The camera of a toy quadcopter tilts by hand from level to straight down and has to stay where it is put. You design the housing that holds the camera module and forms the moving half of the hinge.

Origin on the lens axis: x across, y up, z forward. The module's back is at z 0.9. It begins with a board 7.2 mm square, up to z 1.7. Its body is 6.8 mm square up to z 4.5, then comes a 4.4 mm barrel to z 7.3 and a 2 mm lens to z 8.5. It goes in from behind, and a separate back closes the housing behind it.

The aircraft's cheeks stand at x ±8.4. Each has a round seat, 4.6 mm across and open at the top, with its axis at y 1.4, z 3. Once the camera is in, a rib of the aircraft's upper shell closes each seat 2.3 mm above its axis. Rubber rings, 3 mm inside and 1 mm thick, are available for friction. Level, the lens axis is 10.5 mm above the table, which the housing must not touch as it tilts. Volume: 200,000 a year.

I start from the swing. The case is 16 × 10 mm with its face at z 8.5, so its lower front corner is 5.5 mm ahead of the hinge and 6.4 mm below it. With the edge rounded that is about 8.2 mm, and the hinge is 11.9 mm up, so 3.7 mm stays free above the table.

Two 3 mm pins carry it, moulded in one with the case. A rubber ring on a pin measures 5 mm across in the 4.6 mm seat, so the seat squeezes it by 0.2 mm, which gives the friction. A 3.8 mm head on each pin keeps the ring on; the ring stretches over it.

Inside, two ribs guide the module's body with 0.1 mm on each side. The lens hole is 2.2 mm and flares outward, clear of the view, through a low ring on the face.

It is injection moulded in ABS with 1.2 mm walls, parted through the pins' axis so that they need no slides.

The part in CadQuery (millimetres):

```python
"""Camera case."""

from math import radians, tan
import cadquery as cq

WALL, THIN = 1.2, 1.0  # walls and ribs; length of the pins' heads
RIB_DRAFT = 0.6
CAMERA_W, CAMERA_H, CAMERA_R, CAMERA_FRONT, LENS_D = 16, 10, 2, -8.5, 5.4
CAMERA_BACK = 1.5
PIN_AHEAD = 3
PIN_UP = 1.4
PIN_D = 3
PIN_HEAD_D = 3.8
BAY_X = CAMERA_W / 2 + 0.4


def slope(angle):
    return tan(radians(angle))


def peg(root, tip, d, angle=RIB_DRAFT):
    """A round boss or core pin that is d across at its tip."""
    wide = d / 2 + abs(tip - root) * slope(angle)
    return cq.Workplane("XY").workplane(offset=root).circle(wide).extrude(tip - root, taper=angle)


def rib(x0, x1, y0, y1, root, tip):
    """A drafted wall with these sizes at its free edge."""
    spread = 2 * abs(tip - root) * slope(RIB_DRAFT)
    return (
        cq.Workplane("XY", origin=((x0 + x1) / 2, (y0 + y1) / 2, root))
        .rect(x1 - x0 + spread, y1 - y0 + spread)
        .extrude(tip - root, taper=RIB_DRAFT)
    )


LENS_FACE = -CAMERA_FRONT
SENSOR_W = 6.8
PIN_END = BAY_X + 1.4


def camera_outline(depth):
    return cq.Sketch().rect(CAMERA_W - 2 * depth, CAMERA_H - 2 * depth).vertices().fillet(CAMERA_R - depth).reset()


def camera_room():
    back = cq.Workplane("XY").placeSketch(camera_outline(WALL)).extrude(-CAMERA_BACK)
    return (
        cq.Workplane("XY")
        .placeSketch(camera_outline(WALL))
        .extrude(LENS_FACE - WALL, taper=RIB_DRAFT)
        .faces(">Z").edges().fillet(0.4)
        .union(back)
    )


back = (
    cq.Workplane("XY", origin=(0, 0, PIN_AHEAD))
    .placeSketch(camera_outline(0))
    .extrude(-CAMERA_BACK - PIN_AHEAD, taper=RIB_DRAFT)
)
case = (
    cq.Workplane("XY", origin=(0, 0, PIN_AHEAD))
    .placeSketch(camera_outline(0))
    .extrude(LENS_FACE - PIN_AHEAD, taper=RIB_DRAFT)
    .faces(">Z").edges().fillet(0.6)
    .union(back)
)

pin = cq.Workplane("YZ", origin=(0, PIN_UP, PIN_AHEAD)).circle(PIN_D / 2).extrude(PIN_END, both=True)
pin_head = (
    cq.Workplane("YZ", origin=(PIN_END, PIN_UP, PIN_AHEAD))
    .circle(PIN_HEAD_D / 2)
    .extrude(THIN)
    .faces(">X").edges().chamfer(0.3)
)
case = (
    case.union(peg(LENS_FACE, LENS_FACE + 0.7, LENS_D - 0.3, 10))
    .union(pin)
    .union(pin_head)
    .union(pin_head.mirror("YZ"))
    .cut(camera_room())
)

side_rib = rib(SENSOR_W / 2 + 0.1, SENSOR_W / 2 + 0.1 + WALL, -CAMERA_H / 2 + 0.5, CAMERA_H / 2 - 0.5, LENS_FACE - 0.5, 2.5)
case = (
    case.union(side_rib)
    .union(side_rib.mirror("YZ"))
    .cut(peg(LENS_FACE + 0.7, LENS_FACE - WALL, 2.2, 20))
)

result = case
```
